Hobbyists link a servo to a lever or flap with bent wire, and this one-sided arm makes the connection.

- It pushes by hand on to an acetal spline with 21 teeth, 4.8 mm over the tips and 4.4 at the roots, 2.9 mm long. The spline's tip stands 3.1 mm above a fixed tower 11.8 mm across, which the arm may not rub.
- A 2 x 4 mm screw with a 3.1 mm head holds it. The screw can go 3.7 mm into the spline.
- The link wire is 0.8 mm thick. Users choose its radius from 4.5 to 14.5 mm, in steps of 2 mm.
- The servo stalls at 0.157 N m, with the wire at any radius.
- 500,000 a year, packed loose in the bag, so as cheap as can be.

With the wire in the outer hole, stall gives 157 / 14.5 = 10.8 N. At the first hole, 10 mm further in, the arm is 5.1 mm wide and 1.6 mm thick, and the stress is about 16 MPa. Moist nylon bears 45, and it gives a little when pushed over a spline, so the horn is injection moulded in nylon.

The hub is 7 mm across and 4 mm high. Its socket is 2.3 mm deep and 0.04 mm tight, with a conical mouth that finds the teeth. That depth holds the hub 0.8 mm above the tower. A 0.8 mm web above the socket is what the screw clamps, with its head in a recess 0.9 mm deep.

The arm lies flush with the hub's top, as far from the tower as it can, and tapers to 4 mm at the tip. Six 1.0 mm holes give the steps. The mould parts under the arm, and the gate is at the tip, away from the socket.

The part in CadQuery (millimetres):

```python
"""Single horn. z runs up from the hub's lower end, which sits 0.8 mm above the tower."""

import math
import cadquery as cq

EDGE_R = 0.2
LEAD_IN = 0.15  # the socket's conical mouth starts this far outside the spline's tips and ends this far inside its roots
SPLINE_D = 4.8
SPLINE_ROOT = 4.4
SPLINE_TEETH = 21
SPLINE_CHAMFER = 0.3
HUB_D, HUB_H, ARM_T, ARM_TIP_D = 7.0, 4.0, 1.6, 4.0
HORN_HOLE, RECESS_D, RECESS_H = 2.5, 4.8, 0.9
SOCKET_H, SOCKET_GRIP = 2.3, 0.04  # the socket is a push fit on the 21-tooth spline
LINK_HOLE, LINK_PITCH, FIRST_LINK = 1.0, 2.0, 4.5
ARM_L, ARM_ROOT_W, ARM_HOLES = 16.2, 5.6, 6


def spline_outline(play=0.0):
    step = math.radians(360 / SPLINE_TEETH)
    tooth = [(SPLINE_ROOT, -0.42), (SPLINE_D, -0.14), (SPLINE_D, 0.14), (SPLINE_ROOT, 0.42)]
    return [
        ((d + play) / 2 * math.cos((k + part) * step), (d + play) / 2 * math.sin((k + part) * step))
        for k in range(SPLINE_TEETH)
        for d, part in tooth
    ]


hub = cq.Workplane("XY").circle(HUB_D / 2).extrude(HUB_H).faces("<Z").edges().fillet(EDGE_R)

centre = ARM_L - ARM_TIP_D / 2
lean = math.asin((ARM_ROOT_W - ARM_TIP_D) / 2 / centre)
(root_x, root_y), (tip_x, tip_y) = [
    (x + w / 2 * math.sin(lean), w / 2 * math.cos(lean)) for x, w in ((0, ARM_ROOT_W), (centre, ARM_TIP_D))
]
arm = (
    cq.Workplane("XY", origin=(0, 0, HUB_H - ARM_T))
    .moveTo(root_x, -root_y)
    .lineTo(tip_x, -tip_y)
    .threePointArc((ARM_L, 0), (tip_x, tip_y))
    .lineTo(root_x, root_y)
    .close()
    .pushPoints([(FIRST_LINK + k * LINK_PITCH, 0) for k in range(ARM_HOLES)])
    .circle(LINK_HOLE / 2)
    .extrude(ARM_T)
)

socket = cq.Workplane("XY").polyline(spline_outline(-SOCKET_GRIP)).close().extrude(SOCKET_H)
mouth = cq.Workplane(
    obj=cq.Solid.makeCone(SPLINE_D / 2 + LEAD_IN, SPLINE_ROOT / 2 - LEAD_IN, SPLINE_CHAMFER + EDGE_R)
)

result = (
    hub.union(arm)
    .cut(socket)
    .cut(mouth)
    .faces(">Z")
    .workplane(origin=(0, 0, HUB_H))
    .cboreHole(HORN_HOLE, RECESS_D, RECESS_H)
)
```
